A robot's column turns slightly more than a full circle. At each end a dog under it pushes a slider along a fixed rod until a pad stops it. Design the bracket that holds rod and pads on the iron base.

Datum: the mounting pad's face, 16 mm above its lower edge; x along the travel from its middle, y outwards, z up.
- Pad: x ±124, z −16 to 70, with about 25 mm of iron behind it. Below z = −1 the base's round wall bulges up to 9 mm out through its face.
- Rod: 30 mm, along x at y = 27, z = 55.
- Slider: 26 mm long, 50 mm deep, underside at z = 32.2; it travels 73 mm each way.
- Pads: 20 mm thick, 54 × 46 mm, centred on the rod, one at each end.
- The dog's underside passes at z = 80 and meets the slider around z = 91.
- Load: 47 kN along x, either way.
- Wet stone slurry. The bracket must not shift in service.
- 300 a year.

The travel sets the length: 2 × (73 + 13 + 20 + 20) = 252 mm, with end walls 20 mm thick. A channel milled across a solid bar leaves a bed at 32 mm, just under the slider, and the 78 mm height lets the dog pass 2 mm above.

Each wall is a cantilever 46 mm high and 54 mm wide. With the load at mid-height its root sees 47,000 × 23 ÷ 3,600 = 300 MPa. If it all came at the top edge, the section beside the rod's hole would see 47,000 × 23 ÷ 1,600, about 680 MPa, so the pad must spread it. That calls for heat-treated 42CrMo4, zinc plated against the slurry. The dog pushes 36 mm above the rod, so it is the rod that must keep the slider from tipping onto the pad's top edge. That bends it with up to 47,000 × 36 = 1.7 kN m, or 640 MPa, so the rod needs heat-treated steel as well.

Four M16 screws clamp the bed to the base, 13 mm up. Two 16 mm dowels, 130 mm apart, stop it from creeping. If friction gave nothing, each would carry about 37 kN, or 184 MPa in shear. Their holes are reamed through bracket and base together, so the two stay a pair. The rod slides in through reamed holes in both walls, and one M6 set screw holds it.

The part in build123d (millimetres):

```python
"""Stop bracket. The datum is the brief's, but y points into the base, so the bracket lies at negative y."""

from collections import namedtuple
from build123d import *

Cut = namedtuple("Cut", "name face top floor radius core hollow lead", defaults=(((0, 0),), 0, 0))
Holes = namedtuple("Holes", "name face at spots d depth kind seat frames deep", defaults=("plain", None, (Pos(),), 0))


def corners(u0, u1, v0, v1):
    return [(u0, v0), (u1, v0), (u1, v1), (u0, v1)]


PITCH = {3: 0.5, 4: 0.7, 5: 0.8, 6: 1, 8: 1.25, 10: 1.5, 12: 1.75, 16: 2, 20: 2.5, 33: 1.5}
CLEAR = {3: 3.4, 4: 4.5, 5: 5.5, 6: 6.6, 8: 9, 10: 11, 12: 13.5, 16: 17.5}
STOP_UP = 463
STOP_BOLTS, STOP_DOWELS = ([(x, STOP_UP + 13) for x in row] for row in ((-95, -35, 35, 95), (-65, 65)))
STOP_LENGTH = 252
STOP_WIDTH = 54
STOP_HEIGHT = 78
STOP_BED = 32
STOP_END = 20
STOP_ROD_AT = (-STOP_WIDTH / 2, 55)
STOP_ROD_D = 30
STOP_WORK = [
    Cut("channel", "+z", STOP_HEIGHT, STOP_BED, 12, corners(STOP_END + 12 - STOP_LENGTH / 2, STOP_LENGTH / 2 - STOP_END - 12, -STOP_WIDTH - 1, 1)),
    Holes("bolt holes", "-y", -STOP_WIDTH, [(x, z - STOP_UP) for x, z in STOP_BOLTS], CLEAR[16], STOP_WIDTH),
    Holes("dowel holes", "-y", -STOP_WIDTH, [(x, z - STOP_UP) for x, z in STOP_DOWELS], 16, STOP_WIDTH, "ream"),
    Holes("set screw", "+z", STOP_HEIGHT, [((STOP_LENGTH - STOP_END) / 2, STOP_ROD_AT[0])], 6, 9, "tap through"),
    Holes("rod hole", "+x", STOP_LENGTH / 2, [STOP_ROD_AT], STOP_ROD_D, STOP_END, "ream"),
    Holes("rod hole", "-x", -STOP_LENGTH / 2, [STOP_ROD_AT], STOP_ROD_D, STOP_END, "ream"),
]


def plane(axis, at=0):
    """Square to an axis; its two coordinates are the other two axes, in order."""
    return {"x": Plane.YZ.offset(at), "y": Plane.XZ.offset(-at), "z": Plane.XY.offset(at)}[axis]


def spot(axis, at, uv=(0, 0)):
    return plane(axis, at).from_local_coords(tuple(uv))


def outward(face):
    return Vector(*(int(face[0] + "1") * (face[1] == axis) for axis in "xyz"))


def facing(face, at=0, uv=(0, 0), turn=0):
    """A place on a face, its z pointing the way that face looks."""
    return Plane(spot(face[1], at, uv), (0, 1, 0) if face[1] == "x" else (1, 0, 0), outward(face)).location * Rot(0, 0, turn)


def counterclockwise(points):
    area = sum(a[0] * b[1] - a[1] * b[0] for a, b in zip(points, [*points[1:], points[0]]))
    return list(points if area > 0 else points[::-1])


def rounded(on, core, radius):
    """A sketch of all that lies within radius of a point, a line or a polygon."""
    with BuildSketch(on) as sketch:
        if len(core) == 1:
            with Locations(core[0]):
                Circle(radius)
        elif len(core) == 2:
            SlotCenterPoint((Vector(core[0]) + Vector(core[1])) / 2, core[1], 2 * radius)
        else:
            Polygon(*counterclockwise(core), align=None)
            if radius:
                offset(amount=radius)
    return sketch.sketch


def prism(axis, a, b, core, radius=0, mode=Mode.ADD):
    extrude(rounded(plane(axis, min(a, b)), core, radius), abs(b - a), outward("+" + axis), mode=mode)


def block(x0, x1, y0, y1, z0, z1, mode=Mode.ADD):
    with Locations(((x0 + x1) / 2, (y0 + y1) / 2, (z0 + z1) / 2)):
        Box(abs(x1 - x0), abs(y1 - y0), abs(z1 - z0), mode=mode)


def revolved(profile):
    """The solid of an (r, z) profile about z."""
    with BuildPart() as solid:
        with BuildSketch(Plane.XZ):
            Polygon(*counterclockwise(profile), align=None)
        revolve(axis=Axis.Z)
    return solid.part


def drilled(holes):
    """Diameter and depth of the drill that opens these holes."""
    if holes.kind.startswith("tap"):
        return round(holes.d - PITCH[holes.d] + 0.01, 1), holes.deep or holes.depth + (2 * PITCH[holes.d] if holes.kind == "tap" else 0)
    return (holes.d - 0.2, holes.depth + 1) if holes.kind == "blind ream" else (holes.d, holes.depth)


def mouths(holes):
    return [frame * facing(holes.face, holes.at, uv) for frame in holes.frames for uv in holes.spots]


def removed(step):
    """The solids that a cut or a set of holes takes away."""
    if isinstance(step, Holes):
        (core, reach), (seat, sunk) = drilled(step), step.seat or (step.d, 0)
        profile = [(0, 0), (seat / 2, 0), *([(seat / 2, -sunk), (step.d / 2, -sunk)] if sunk else []), (step.d / 2, -step.depth)]
        if step.kind == "countersunk":
            del profile[2]
        hole = revolved(profile + ([(core / 2, -step.depth), (core / 2, -reach), (0, -reach - (0.3 if step.kind == "tap" else 0.18) * core)] if step.kind in ("tap", "blind ream") else [(0, -step.depth - 0.3 * core * (step.kind == "blind"))]))
        return [mouth * hole for mouth in mouths(step)]
    depth = abs(step.top - step.floor)
    if step.lead:
        return [facing(step.face, step.top, step.core[0]) * revolved([(0, 0), (step.radius + step.lead, 0), (step.radius, -step.lead), (step.radius, -depth), (0, -depth)])]
    with BuildPart() as room:
        prism(step.face[1], step.top, step.floor, step.core, step.radius)
        if step.hollow and len(step.core) == 1:
            prism(step.face[1], step.top, step.floor, step.core, step.hollow - 10, Mode.SUBTRACT)
    return [room.part]


def machine(work):
    """Takes a list's cuts, and then its holes, from the piece."""
    for kind in (Cut, Holes):
        solids = [solid for step in work if isinstance(step, kind) for solid in removed(step)]
        if solids:
            add(solids, mode=Mode.SUBTRACT)


with BuildPart() as part:
    block(-STOP_LENGTH / 2, STOP_LENGTH / 2, -STOP_WIDTH, 0, 0, STOP_HEIGHT)
    machine(STOP_WORK)

result = part.part
```
